We need the seal between a crawler's floor plate and its body, against dust and splashes (IP54). 200 a year.

Datum: centreline x 0, y astern. The plate is 100 mm wide from y -89 to 123, with 2 mm corners and round ears of 4.7 mm radius at the side screws. Above it stand two side walls covering x 44 to 50 on each side, a nose block back to y -77 (only to -85 within x ±19) and a rear wall from y 111. All end in one plane, 0.8 mm above the plate once the screws are tight.

M3 screws pass at x ±47, y -60, -20, 20, 43 and 103; at x ±30, y -83; and at x ±13.5, y 117. The floor comes off for repair and must seal again.

The joint is flat and closes to 0.8 mm, with screws at most 60 mm apart along the walls. A 1 mm silicone sheet is then squeezed by a fifth, enough to seal, and it springs back when the floor comes off.

It is one closed frame, so there are no butt joints at the four corners where walls, nose and rear wall meet. The outside follows the plate, ears included. The window is 88 mm wide from y -77 to 111, with 3 mm corners, so the rubber covers all of the metal faces.

The fourteen 3.4 mm holes leave 1.3 mm of rubber between a side screw and the window; that is the narrowest sealing land. Laser cutting makes the frame from sheet with no die.

The part in CadQuery (millimetres):

```python
"""Floor gasket."""

import cadquery as cq

SIDES = (1, -1)
CLEARANCE = {3: 3.4, 4: 4.5, 5: 5.5}
body_half = 44
wall_t = 6
wall_out = body_half + wall_t
gasket_t = 1
nose_back = -77
floor_front, floor_ear_r = -89, 4.7
rear_y, rear_t = 123, 12
rear_in = rear_y - rear_t
nose_joint_y, rear_joint_y = -83, rear_y - rear_t / 2
wall_mid = body_half + wall_t / 2
floor_screws_y = (-60, -20, 20, 43, 103)  # along each side wall
nose_floor_x, rear_floor_x = 30, 13.5
floor_screws = [
    *[(s * wall_mid, y) for s in SIDES for y in floor_screws_y],
    *[(s * nose_floor_x, nose_joint_y) for s in SIDES],
    *[(s * rear_floor_x, rear_joint_y) for s in SIDES],
]

plate = (
    cq.Workplane("XY")
    .center(0, (floor_front + rear_y) / 2)
    .rect(2 * wall_out, rear_y - floor_front)
    .extrude(gasket_t)
    .edges("|Z")
    .fillet(2)
)
ears = (
    cq.Workplane("XY")
    .pushPoints(floor_screws[:2 * len(floor_screws_y)])
    .circle(floor_ear_r)
    .extrude(gasket_t)
)
holes = (
    cq.Workplane("XY")
    .pushPoints(floor_screws)
    .circle(CLEARANCE[3] / 2)
    .extrude(gasket_t)
)
window = (
    cq.Workplane("XY")
    .center(0, (nose_back + rear_in) / 2)
    .rect(2 * body_half, rear_in - nose_back)
    .extrude(gasket_t)
    .edges("|Z")
    .fillet(3)
)

result = plate.union(ears).cut(holes).cut(window)
```
